- Hinge pin for the last joint of a prosthetic index finger; 100 a year.
- Datum: the finger's mid-plane. The fingertip's tongue is 5.2 mm wide with a 5.4 mm bore, open below in the middle over 2.2 mm. It swings 65°.
- The fork that holds the pin has a 5.8 mm gap and a 5.2 mm hole, closed 5.6 mm from the mid-plane on one side and open on the other. There the finger's side is about 7 mm out. Pockets may be cut in the fork.
- A 0.7 mm cord crosses under the pin in the mid-plane. In a pinch its centre must pass within 1.7 mm of the pin's axis, or the tip curls.
- Load: about 120 N across the pin, when 25 N bend the tip backwards.
- It must stay put in use and come out from the open side with hand tools. Exposed to sweat and water.

The cord decides this pin. On a plain 5 mm pin its centre would run 2.5 + 0.35 = 2.85 mm from the axis, well over the limit. A notch 2.2 mm wide brings the underside to 1.1 mm from the axis and the cord to about 1.45 mm, which leaves 0.25 mm for play in the joint. The floor is crowned to 4 mm radius so the line doesn't cross an edge.

The notch must face the cord, so the head has a key that fixes the pin's angle. A barbed leaf in the side snaps behind a wall of the fork, and an M2 hole in the head takes a screw to draw the pin out while a wire holds the barb in.

The weak section is the middle, where notch and leaf slots meet and the notch also trims one edge of the leaf. About 190 N mm of bending on a section modulus near 5.2 mm³ is roughly 37 MPa. That leaves little margin in nylon 12, so it must be tested. The pin is powder printed lying, 12.1 mm long.

CAD program (CadQuery, mm):

```python
"""Index tip pin. The notch shortens the tendon's lever, so that the index's tip stays straight in a pinch"""

import cadquery as cq

PIN_PLAY = 0.2  # a bore that holds its pin
BARB = 0.5  # a snap's catch
LEAD_IN = 0.3
GROOVE = 2.2
PIN, HEAD, BLIND, WAIST = 5, 6.7, 5.4, 1.1
BARB_AT, BARB_LENGTH = 2.7, 1.7  # from a pin's head; the ramp ends short of the tongue
LEAF, LEAF_WIDTH, LEAF_LENGTH, LEAF_GAP = 0.8, 2, 8.5, 0.7  # a pin's snap leaf, strained 1 % going in or out
LEAF_SUNK, LEAF_SLOT = 0.2, 0.5  # the leaf lies under the pin's skin between two slots, so the tongue bears on the shoulders beside it and can't press the barb in
KEY, KEY_WIDTH, KEY_LENGTH = 1, 2, 1  # the key on a pin's head
DRAW_DRILL = 1.6
DRAW_DRILL_DEPTH = 3.5
DRAW_OFF = 0.7
WAIST_CROWN = 4  # radius of the floor of a tip pin's notch

r, barb, catch = PIN / 2, (PIN + PIN_PLAY) / 2 + BARB, HEAD - BARB_AT
nose, root, back = catch - BARB_LENGTH, catch - LEAF_LENGTH, r - LEAF_SUNK
gap = back - LEAF - LEAF_GAP / 2

hook = (
    cq.Workplane("XY")
    .polyline([(back - LEAF, nose), (r - 0.4, nose), (barb + 0.1, catch - 0.3), (barb + 0.1, catch), (back - LEAF, catch)])
    .close()
    .extrude(LEAF_WIDTH / 2, both=True)
    .intersect(cq.Workplane("XZ", origin=(BARB, HEAD, 0)).circle((PIN + PIN_PLAY) / 2).extrude(HEAD - root))
)

relief = (
    cq.Workplane("XY")
    .polyline([(back, root), (r + LEAF_SUNK, root - LEAF_GAP), (r + LEAF_SUNK, catch), (back, catch)])
    .close()
    .revolve(360, (0, 0, 0), (0, 1, 0))
    .intersect(cq.Workplane("XY").box(PIN, 2 * HEAD, LEAF_WIDTH, centered=(False, True, True)))
)

leaf_gap = (
    cq.Workplane("XY")
    .moveTo(gap - LEAF_GAP / 2, root + LEAF_GAP / 2)
    .lineTo(gap - LEAF_GAP / 2, catch + LEAF_GAP / 2)
    .tangentArcPoint((gap, catch + LEAF_GAP), relative=False)
    .lineTo(gap + PIN, catch + LEAF_GAP)
    .lineTo(gap + PIN, catch)
    .lineTo(gap + LEAF_GAP / 2, catch)
    .lineTo(gap + LEAF_GAP / 2, root + LEAF_GAP / 2)
    .threePointArc((gap, root), (gap - LEAF_GAP / 2, root + LEAF_GAP / 2))
    .close()
    .extrude(LEAF_WIDTH / 2 + LEAF_SLOT, both=True)
)

pin = (
    cq.Workplane("XY")
    .polyline([(0, -BLIND), (r - LEAD_IN, -BLIND), (r, LEAD_IN - BLIND), (r, HEAD - LEAD_IN), (r - LEAD_IN, HEAD), (0, HEAD)])
    .close()
    .revolve(360, (0, 0, 0), (0, 1, 0))
    .cut(leaf_gap)
)
for side in (-1, 1):
    slot = cq.Workplane("XY").box(PIN, LEAF_LENGTH, LEAF_SLOT, centered=(False, False, True))
    pin = pin.cut(slot.translate((gap, root, side * (LEAF_WIDTH + LEAF_SLOT) / 2)))
pin = pin.cut(relief).union(hook)

key = (
    cq.Workplane("XY")
    .polyline([(0, HEAD), (r + KEY, HEAD), (r + KEY, HEAD - KEY_LENGTH + LEAD_IN), (r + KEY - LEAD_IN, HEAD - KEY_LENGTH), (0, HEAD - KEY_LENGTH)])
    .close()
    .extrude(KEY_WIDTH / 2, both=True)
)
# the tapped hole in a pin's head
draw_hole = cq.Workplane("XZ", origin=(-DRAW_OFF, HEAD, 0)).circle(DRAW_DRILL / 2).extrude(DRAW_DRILL_DEPTH)
pin = pin.union(key).cut(draw_hole)

# a tip pin lies leaf back and upside down, so its notch is on this side
notch = (
    cq.Workplane("XY")
    .box(PIN + 1, GROOVE, PIN, centered=(True, True, False))
    .cut(cq.Workplane("XZ", origin=(0, 0, WAIST - WAIST_CROWN)).circle(WAIST_CROWN).extrude(GROOVE, both=True))
)
result = pin.cut(notch)
```
